Root half of a quadcopter's fold-out arm; 200,000 a year. Origin: hinge axis, x along the arm, z up from the ground; mm.

- Post: 3.9 across at z 12.9, 4.1 at the roof, z 23.45. Floor z 11. A 4.8 cup round the post's foot ends at z 12.8.
- It folds 90 to 92° toward +y. A wall at y −3.92 stops it open. A sprung finger at +x, up to z 13.2, with an 80° nose, must hold it at both ends.
- At x 25.3 a motor pod, 6.6 across, turns 90° about the arm's axis, z 17.4, its top going to −y. On top it has a tooth 1 long with 55° flanks, and in its end a 2.9 deep slot for a stop.
- The pod's 4.4 shaft reaches back to x 8.8. A spring round it, 5.5 across, bears at x 15 with 3.8 N.
- Two 0.7 leads pass through and leave toward +y.
- Landing: 45 N up at x 40.2.

A landing bends the arm most just outside the hinge: 45 N x 36 mm = 1,620 N mm. The root is 7.8 mm thick round the spring's room, about 31 mm³, which gives 52 MPa. That is near the yield of PC-ABS, so it has to be tested. Toward the pod the arm slims to 6.6 mm.

The hinge ring, 8.4 mm across, fills the height between floor and roof for a long bearing. A 5.4 mm gap splits it into two eyes, and the leads leave through it beside the post. Two notches, 0.6 mm deep, take the finger. They lie 1 to 3° past the ends of travel, so it presses the arm on its stops.

At the outer end two notches match the pod's tooth, and a 2.8 mm lug limits its turn. The end face stays 0.2 mm clear, so the tooth seats without slack. A raised arrow shows which way to twist.

It is moulded, with slides for the bores.

The part in build123d (millimetres):

```python
"""Inner arm A."""

from math import cos, radians, sin, tan
from build123d import *

DRAFT = 0.55
LEAN = tan(radians(DRAFT))
WALL = 0.9
PLAY = 0.2                                  # on the diameter of moulded running fits
UP = (Align.CENTER, Align.CENTER, Align.MIN)
BODY_H = 14.5
BELLY = 10
TOP = BELLY + BODY_H
FOIL_SEAT = 0.15
DECK = TOP - FOIL_SEAT
FLOOR_T = 1
CEILING, FLOOR = DECK - WALL, BELLY + FLOOR_T
ARM_Z = 17.4
TWIST = 90
ARM_D, ROOT_D, SWELL_FROM, SWELL_TO, JOINT = 6.6, 7.8, 11.5, 20, 25.3
POST_D, RING_D, EYE_D, END_PLAY = 4, 8.4, 6.8, 0.1
SPIGOT_H = 0.6
EYE_Z, FORK_H, FORK_END = 21.4, 5.4, 3.6
DETENT_TOP, DETENT_DEPTH, DETENT_ANGLE = 13.2, 0.6, 80                   # greased; lets go at 30 to 50 N mm
DETENT_AT = (-2, 93)                                                     # the notches lie past the stops, so the finger presses the arm on them
JOINT_GAP = 0.2                                                          # between the end faces: the tooth seats on its flanks alone
TOOTH_L, TOOTH_TIP, TOOTH_FLANK = 1, 0.6, 55                             # flanks from the axis; greased, it lets go at 15 to 25 N mm
NOTCH_W, NOTCH_L = 1.4, 1.7                                              # the relief at the bottom of each notch
LUG_L = 2.6
LUG_ANGLE = 40
ARROW_X, ARROW_W, ARROW_L, ARROW_H = 18, 3, 2.4, 0.15
PIP_D = 1.4
PIP_H = 0.3
PIP_X = 16
SPINDLE_D = 4.4
SHOULDER = 15
SPRING_D = 5.5
CUP_D = 4.8
HINGE_SEAT = BELLY + 1.3 + WALL


def level(z):
    return Plane.XY.offset(z)


def sector(middle, angle, radius):
    """Corners of a fan about the arm's axis, on Plane.YZ; angles count from the top toward -y."""
    rays = [radians(middle + angle * k / 4) for k in range(-2, 3)]
    return [(0, 0), *[(-radius * sin(a), radius * cos(a)) for a in rays]]


def along_arm(x):
    return Plane.YZ.offset(x).shift_origin((x, 0, ARM_Z))


def fork_gap(hand, length=RING_D):
    """The room between the arm's two eyes, open to the back and to the inner side, for the leads."""
    with BuildPart(mode=Mode.PRIVATE) as gap:
        with BuildSketch(along_arm(FORK_END)):
            with Locations((hand * (RING_D - FORK_H) / 2, 0)):
                Rectangle(RING_D, FORK_H)
        extrude(amount=-length, taper=-DRAFT)
        with BuildSketch(along_arm(-FORK_END / 2)):
            Rectangle(RING_D + 1, FORK_H + 3 * FORK_END * LEAN)
        extrude(amount=1.5 * FORK_END - length, taper=-DRAFT)
    return gap.part


def arm_bores():
    """The spring's room, from the root, and the spindle's journal, from the outer end."""
    room, journal = (SPRING_D + PLAY) / 2, (SPINDLE_D + 0.1) / 2
    return (Solid.make_cone(room, room + (SHOULDER + RING_D) * LEAN, SHOULDER + RING_D, along_arm(SHOULDER).reverse()),
            Solid.make_cone(journal, journal + (JOINT + LUG_L - SHOULDER) * LEAN, JOINT + LUG_L - SHOULDER, along_arm(SHOULDER)))


def tooth_corners(x):
    """The tooth on a sleeve that ends at x; the arm's notches have the same flanks."""
    root = TOOTH_TIP / 2 + TOOTH_L * tan(radians(TOOTH_FLANK))
    return [(x + 0.5, -root), (x + 0.5, root), (x, root), (x - TOOTH_L, TOOTH_TIP / 2), (x - TOOTH_L, -TOOTH_TIP / 2), (x, -root)]


hand = 1

low, high, end = FLOOR + PLAY, CEILING - END_PLAY, JOINT - JOINT_GAP
with BuildPart() as arm:
    with BuildSketch(level(ARM_Z)):
        with BuildLine():
            Polyline((SWELL_FROM, ROOT_D / 2), (0, ROOT_D / 2), (0, 0), (end, 0), (end, ARM_D / 2), (SWELL_TO, ARM_D / 2))
            TangentArc((SWELL_FROM, ROOT_D / 2), (SWELL_TO, ARM_D / 2), tangent=(1, 0))
        make_face()
    revolve(axis=Axis((0, 0, ARM_Z), (1, 0, 0)))
    # Raised arrow: the way the pod turns
    with BuildPart(mode=Mode.PRIVATE) as arrow:
        with BuildSketch(level(ARM_Z + 1.5)):
            Polygon(*[(ARROW_X - ARROW_W / 2, hand * 0.3), (ARROW_X, hand * (0.3 - ARROW_L)), (ARROW_X + ARROW_W / 2, hand * 0.3)][::hand], align=None)
        extrude(amount=ROOT_D / 2)
        with Locations((ARROW_X, 0, ARM_Z)):
            Cone(ARM_D / 2 + 0.43 + ARROW_H, ARM_D / 2 + 0.03 + ARROW_H, ARROW_W + 0.6, rotation=(0, 90, 0), mode=Mode.INTERSECT)
    add(arrow.part)
    if hand < 0:
        with Locations((PIP_X, 0, ARM_Z - ROOT_D / 2 - PIP_H / 2)):
            Cone(PIP_D / 2 - 0.2, PIP_D / 2, WALL, align=UP)
    # Ring
    with BuildSketch(Plane.XZ):
        r = RING_D / 2
        Polygon((0, low), (r, low), (r, DETENT_TOP + PLAY), (r + 0.05, ARM_Z), (r, EYE_Z), (EYE_D / 2, EYE_Z), (EYE_D / 2 - 0.05, high), (0, high), align=None)
    revolve(axis=Axis.Z)
    with BuildSketch(Plane.XZ):
        seat, bore = HINGE_SEAT + SPIGOT_H + END_PLAY, POST_D / 2 + 0.06      # 0.11 to 0.14 over the drafted post
        Polygon((0, low), (CUP_D / 2 + 0.4, low), (CUP_D / 2 + 0.15, seat), (bore - 0.04, seat), (bore - 0.04, ARM_Z), (bore - 0.01, ARM_Z), (bore + 0.05, high - 0.3), (bore + 0.35, high), (0, high), align=None)
    revolve(axis=Axis.Z, mode=Mode.SUBTRACT)
    add(fork_gap(hand), mode=Mode.SUBTRACT)
    # Notches for the detent finger, open and folded
    with BuildSketch(level(low)):
        with PolarLocations(r - DETENT_DEPTH, 2, -hand * DETENT_AT[0], -2 * hand * (DETENT_AT[1] - DETENT_AT[0])):
            spread = tan(radians(DETENT_ANGLE / 2)) + 0.18
            Polygon((0, -0.18), (1, -spread), (1, spread), (0, 0.18), align=None)
    extrude(amount=DETENT_TOP + 0.1 - low, mode=Mode.SUBTRACT)
    # Stop lug, and the notches for the pod's tooth, upright and lying
    with BuildSketch(along_arm(end)):
        Circle(ARM_D / 2)
        Polygon(*sector(180 if hand > 0 else 180 - TWIST, LUG_ANGLE, ARM_D), align=None, mode=Mode.INTERSECT)
    extrude(amount=JOINT_GAP + LUG_L)
    for turn in (0, hand * TWIST):
        with BuildSketch(Plane(Pos(0, 0, ARM_Z) * Rot(turn, 0, 0))):
            Polygon(*tooth_corners(JOINT), align=None)
            with Locations((JOINT, 0)):
                SlotOverall(2 * NOTCH_L, NOTCH_W)
        extrude(amount=ARM_D, mode=Mode.SUBTRACT)
    add(arm_bores(), mode=Mode.SUBTRACT)

result = arm.part
```
